Between a drone's belly and its hanging light bulb goes the bulb's upper part, which should glow too. Origin: the lamp's axis at the belly's flat underside; z up, nose +y; millimetres.

- Lamp board below: upper face z −2.5, 44 across, cut flat at y 12, giving off 2 W. Its two 1.7 screws, at (±14, 0), go on up into the belly and hold everything.
- A cable plug, 7.7 × 2.7, passes at (0, 16.4). The belly's opening there is 11.7 × 7.2 and 1.05 thick.
- A screwdriver must reach two belly screws, heads 3.2, at (±21, 12).
- The bulb's lower part: rim 55 across at z −6.5. Four snap tabs on the diagonals, 4 wide, rise inside a 52.2 bore; their barbs hook over ledges 2 above the rim and reach radius 26.6.
- Landing shock: 30 g. Room up to 35 °C.
- Yearly need: 20,000.

It must pass light, stay firm beside a warm board and hold snap tabs. Opal polycarbonate does all three, and injection moulding gives the ledges their accuracy.

The shape is a shoulder that curves from a flat, 42 mm across, out to the 55 mm rim. The top is 1.1 mm thick.

Four notches, 4.3 mm wide, go right through the shoulder above a 2 mm sill. The barbs catch on these sills. Because the notches are open, cavity and core meet in them and no slide is needed. They also let warm air out, and a barb can be pressed back through them to free the bulb.

Two standoffs reach 2.5 mm down from the belly and set the board's height. A rim round the cable port enters the belly's opening with 0.1 mm a side and fixes the angle.

Two 3.6 mm holes let the screwdriver past. A 19 × 24 mm opening in the top, hidden against the belly, saves about half a gram.

The part in CadQuery (millimetres):

```python
"""Lamp collar. The bulb's shoulder; z = 0 against the belly. The dome's barbs catch on the sills of four notches, which also vent the lamp."""

import math

import cadquery as cq

SHELL_SCREWS = ((20.6, -28), (21, 9))  # right side; mirrored on the left
BOSS_D = 3.6
CLEAR_D = 1.9
BELLY_WALL = 1.05
DOME_R = 27.5
DOME_Y = -3
DOME_WALL = 1.1
COLLAR_H, COLLAR_FLAT, COLLAR_BORE = 6.5, 21, 26.1
TAB_W = 4
TAB_T = 1.05
SILL_H = 2
BARB = 0.6
LAMP_SCREW_X = 14
LAMP_STANDOFF = 2.5
LAMP_PORT, LAMP_PORT_Y = (9.5, 5), 16.4  # from the lamp's middle


def both(points):
    """Points of the right side, with their mirror images."""
    return [(side * x, y) for x, y in points for side in (-1, 1)]


def pad(y, width, length, z, corner):
    """A rounded rectangle about a point of the middle line."""
    outline = cq.Sketch().rect(width, length).vertices().fillet(corner)
    return cq.Workplane("XY", origin=(0, y, z)).placeSketch(outline)


def discs(points, d):
    return cq.Workplane("XY").pushPoints(points).circle(d / 2)


rim = -COLLAR_H
collar = (
    cq.Workplane("XZ")
    .moveTo(0, 0)
    .lineTo(COLLAR_FLAT, 0)
    .bezier([(COLLAR_FLAT, 0), (DOME_R - 0.6, 0), (DOME_R, rim)])
    .lineTo(COLLAR_BORE + 0.3, rim)
    .lineTo(COLLAR_BORE, rim + 0.6)
    .lineTo(COLLAR_BORE, rim + SILL_H)
    .bezier([(COLLAR_BORE, rim + SILL_H), (COLLAR_BORE - 0.9, -DOME_WALL), (COLLAR_FLAT, -DOME_WALL)])
    .lineTo(0, -DOME_WALL)
    .close()
    .revolve(360, (0, 0), (0, 1))
)

# four notches on the diagonals, across the wall of the bulb, widening upwards by 1 degree
notch_l, notch_w = 2 * (DOME_R - COLLAR_BORE + TAB_T + BARB), TAB_W + 0.3
flare = 2 * COLLAR_H * math.tan(math.radians(1))
notch = (
    cq.Workplane("XY", origin=(DOME_R, 0, rim + SILL_H))
    .rect(notch_l, notch_w)
    .workplane(offset=COLLAR_H)
    .rect(notch_l + flare, notch_w + flare)
    .loft(combine=False)
)
for angle in (45, 135, 225, 315):
    collar = collar.cut(notch.rotate((0, 0, 0), (0, 0, 1), angle))

screws = both([(LAMP_SCREW_X, 0)])
collar = collar.union(discs(screws, BOSS_D + 0.6).extrude(-LAMP_STANDOFF, taper=2))
collar = collar.cut(discs(screws, CLEAR_D).extrude(-LAMP_STANDOFF))
collar = collar.cut(pad(-3, 19, 24, -DOME_WALL, 5).extrude(DOME_WALL))
# a driver reaches the two belly screws through these
collar = collar.cut(discs([(x, y - DOME_Y) for x, y in both(SHELL_SCREWS[1:])], BOSS_D).extrude(-COLLAR_H))
# the port's rim enters the belly and clocks the collar
collar = collar.union(pad(LAMP_PORT_Y, LAMP_PORT[0] + 2, LAMP_PORT[1] + 2, 0, 1.9).extrude(BELLY_WALL, taper=3))
collar = collar.cut(pad(LAMP_PORT_Y, *LAMP_PORT, -DOME_WALL, 0.9).extrude(DOME_WALL + BELLY_WALL))

result = collar
```
